Each substrate in our power module is an alumina tile, 48 x 37 x 0.5 mm, with circuit copper 0.3 mm thick brazed on top. The tile's underside needs a metal layer that can be soldered to a copper baseplate and that passes the chips' heat.

From the tile's centre, the power chips above reach 14.5 mm across its width and 17 mm along its length; the layer must lie under all of them. The tile insulates the circuit from the baseplate at 4 kV, so leave at least 1.2 mm of bare ceramic all round. The tile must stay flat after brazing and through cycles from -40 to 125 °C.

Six go into each module: 120,000 a year.

Chips and rim nearly fix the length. It must be at least 34 mm to lie under the chips and at most 34.6 mm to leave the rim. I take 34 mm, and 45 mm across, so the bare rim is 1.5 mm on every side.

The layer is copper, for its conductivity and because it solders well. At 0.3 mm it matches the circuit copper on top. Both faces then pull on the ceramic in much the same way as the tile cools from brazing; a single-sided layer would bow it.

Corners have a 0.5 mm radius, which avoids a sharp point in the electric field and in the blanking die. The foil is blanked from strip and left bare, since the braze needs clean copper.

The outermost chip edge lies right above the foil's edge, so heat cannot spread outward there. That is the price of the rim.

The part in OpenSCAD (millimetres):

```openscad
// Back foil.

$fn = 96;

EDGE_R = 0.5;
TILE_W = 48;
TILE_L = 37;
FOIL_T = 0.3;
BACK_RIM = 1.5;
BACK = [TILE_W - 2 * BACK_RIM, TILE_L - 2 * BACK_RIM];

module foil(width, length, t = FOIL_T) {
    linear_extrude(height = t)
        offset(r = EDGE_R)
            square([width - 2 * EDGE_R, length - 2 * EDGE_R], center = true);
}

foil(BACK[0], BACK[1]);
```
